In a servo's greased gear train this wheel takes 0.77 N·m at stall from a steel pinion (module 0.5, 12 teeth, 20°, shift +0.4) at 15.75 mm centres, whose teeth span z = −0.7 to 2.6 mm, counted upward from a level 0.7 mm above the next wheel below. It must drive a second pinion on its own axis, whose 12 teeth of the same form are turned down to 6.5 mm between z = 5.6 and 8.2 mm, and the ratio from the first pinion is 4.25. A fixed tower up to 10.4 mm across, 0.3 mm off the axis, rises from below to z = 5.5 mm; other wheels pass at z = −0.7 and 8.9 mm, and an 11.4 mm pinion turns above z = 2.7 mm at 15.75 mm from the axis. The yearly need is 20,000.

Teeth are needed low down and the driven pinion sits high up, with a tower between them. So the wheel is a bell: a toothed rim 2 mm thick, a sleeve of 15 mm outside and 12.4 mm inside that clears the tower, and a web 2.6 mm thick on top that holds the pinion. It is 8.2 mm high, which leaves 0.7 mm to the wheel above.

The ratio gives 51 teeth, with a shift of −0.4 to suit the pinion. They carry 0.77 / 0.01275 = 60 N on a narrow face, so the rim is case-hardened 16MnCr5. The hub stays soft and true for the press fit.

The blank is turned from bar and the teeth are hobbed. The hole is broached to the pinion's own tooth form, 0.05 mm smaller than its turned-down tips. The tips grip and centre, and the flanks carry the torque.

The model, in build123d:

```python
"""Second wheel."""

import math
from collections import namedtuple
from build123d import *

LEAD_IN = 0.3
Teeth = namedtuple("Teeth", "module count shift backlash angle", defaults=(0.025, 20))  # each tooth is thinned by its backlash
SMALL_PINION, LARGE_WHEEL = Teeth(0.5, 12, 0.4), Teeth(0.5, 51, -0.4)  # second and third mesh
TOOTH_BREAK = 0.15
GEAR_GAP = 0.7
SMALL_SPIGOT_D = 6.5
SPIGOT_PRESS = 0.05
ROOT_PLAY = 0.16
FIRST_Z = 37.1
FIRST_FACE = 1.5
SECOND_FACE = 2
OUTPUT_FACE = 5.5
SECOND_Z = FIRST_Z + FIRST_FACE + GEAR_GAP
OUTPUT_Z = SECOND_Z + SECOND_FACE + GEAR_GAP
THIRD_WHEEL_Z = OUTPUT_Z + OUTPUT_FACE + GEAR_GAP
BELL_D, BELL_H, BELL_BORE, BELL_WEB = 15, THIRD_WHEEL_Z - GEAR_GAP - SECOND_Z, 12.4, 2.6


def tip_d(teeth):
    return teeth.module * (teeth.count + 2 + 2 * teeth.shift)


def root_d(teeth):
    return teeth.module * (teeth.count - 2.5 + 2 * teeth.shift)


def polar(radius, angle):
    return radius * math.cos(angle), radius * math.sin(angle)


def half_tooth(teeth, radius):
    """Half the angle that an involute tooth spans at a radius."""
    pressure, pitch_r = math.radians(teeth.angle), teeth.module * teeth.count / 2
    thickness = teeth.module * (math.pi / 2 + 2 * teeth.shift * math.tan(pressure)) - teeth.backlash
    local = math.acos(min(1, pitch_r * math.cos(pressure) / radius))
    return thickness / (2 * pitch_r) + math.tan(pressure) - pressure - math.tan(local) + local


def toothed(teeth, outside_d=None, inside_d=None):
    """Outline of involute teeth with round roots, one tooth on +X."""
    tip, root = (outside_d or tip_d(teeth)) / 2, (inside_d or root_d(teeth)) / 2
    foot, pitch = root + 0.2 * teeth.module, 2 * math.pi / teeth.count
    flank = [(r, half_tooth(teeth, r)) for r in (foot, (foot + tip) / 2, tip)]
    rising, falling = [polar(r, -half) for r, half in flank], [polar(r, half) for r, half in reversed(flank)]
    with BuildLine(mode=Mode.PRIVATE) as tooth:
        ThreePointArc(*rising)
        ThreePointArc(rising[-1], (tip, 0), falling[0])
        ThreePointArc(*falling)
        ThreePointArc(falling[-1], polar(root, pitch / 2), polar(foot, pitch - flank[0][1]))
    return Face(Wire([edge.rotate(Axis.Z, 360 * k / teeth.count) for k in range(teeth.count) for edge in tooth.edges()]))


def half_section(corners):
    """A turned piece's half section in XZ, from (diameter, height) corners."""
    with BuildSketch(Plane.XZ, mode=Mode.PRIVATE) as section:
        with BuildLine():
            Polyline(*[(d / 2, z) for d, z in corners], close=True)
        make_face()
    return section.sketch


def broached_hole(teeth, spigot_d):
    """The hole in a wheel that grips a pinion's turned-down teeth."""
    return toothed(teeth, spigot_d - SPIGOT_PRESS, root_d(teeth) + ROOT_PLAY)


def rim(teeth, face):
    """Corners of a gear blank's rim, with both edges broken."""
    tip = tip_d(teeth)
    return [(tip - 2 * TOOTH_BREAK, 0), (tip, TOOTH_BREAK), (tip, face - TOOTH_BREAK), (tip - 2 * TOOTH_BREAK, face)]


def gear(teeth, blank, hole=None):
    """A turned blank with its teeth cut, and its hole broached."""
    height = max(z for _, z in blank)
    with BuildPart() as part:
        revolve(half_section(blank), Axis.Z)
        extrude(toothed(teeth, tip_d(teeth) + TOOTH_BREAK / 2), height, dir=(0, 0, 1), mode=Mode.INTERSECT)
        if hole:
            extrude(hole, height, dir=(0, 0, 1), mode=Mode.SUBTRACT)
    return part.part


blank = [(0, BELL_H - BELL_WEB), (BELL_BORE, BELL_H - BELL_WEB), (BELL_BORE, 0), *rim(LARGE_WHEEL, SECOND_FACE),
         (BELL_D, SECOND_FACE), (BELL_D, BELL_H - LEAD_IN), (BELL_D - 2 * LEAD_IN, BELL_H), (0, BELL_H)]

result = gear(LARGE_WHEEL, blank, broached_hole(SMALL_PINION, SMALL_SPIGOT_D))
```
